A drone's motor cools itself: vanes on top of its turning bell throw air outward and draw more through the windings. They need a roof to work as a pump. Datum: the shaft's axis, with z = 0 at the vanes' tops.
- Bell: 117 in diameter. Twenty vanes, 4 high, stand from radius 48 to the rim; a central boss, 48 in diameter, is level with them.
- The shaft's head, 18.9 in diameter, stands up through the middle.
- A blade hub clamps the roof from above with M4 screws at (±10, ±16).
- Two bosses, 14 in diameter, reach 4.5 below the hub's underside at (±40, 0). They must not touch the bell's plate, at z = −4.
- It turns at up to 3,400 rpm, in spray.
- 1,800 a year.

The part is a flat disc, so I cut it by laser from 5052 sheet, which resists corrosion. It is 117 mm across, flush with the bell, and closes all twenty channels out to the rim.

Thickness is settled by the hub's bosses. The disc lifts the hub by its own thickness, and 1 mm leaves the bosses 0.5 mm above the bell's plate. A sheet of 0.5 mm would let them touch.

The centre hole is 19.4 mm, for the shaft's head. Four holes of 4.5 mm pass the hub's screws, so the disc needs no fixings of its own. Two holes of 14.5 mm fit closely round the bosses and let little air escape. All holes lie in balanced pairs about the axis, so the disc adds no unbalance by its shape.

The model, in FreeCAD:

```python
"""Fan cover."""

import FreeCAD as App
import Part
from FreeCAD import Vector

SIDES = (1, -1)
CLEAR = {3: 3.4, 4: 4.5, 5: 5.5, 6: 6.6}  # ISO 273 medium
SHAFT_HEAD_D = 19
BELL_D = 117
FAN_COVER_T = 1
HUB_SCREW_X = 10
HUB_SCREW_Y = 16
PIVOT_X = 40
HUB_BOSS_D = 14
HUB_SCREWS = [(x * HUB_SCREW_X, y * HUB_SCREW_Y) for x in SIDES for y in SIDES]


def fan_cover():
    disc = Part.makeCylinder(BELL_D / 2, FAN_COVER_T)
    holes = [Part.makeCylinder(SHAFT_HEAD_D / 2 + 0.2, FAN_COVER_T + 2, Vector(0, 0, -1))]
    for x, y in HUB_SCREWS:
        holes.append(Part.makeCylinder(CLEAR[4] / 2, FAN_COVER_T + 2, Vector(x, y, -1)))
    for x in (PIVOT_X, -PIVOT_X):
        holes.append(Part.makeCylinder(HUB_BOSS_D / 2 + 0.25, FAN_COVER_T + 2, Vector(x, 0, -1)))
    return disc.cut(holes)


result = fan_cover()
Part.show(result)
```
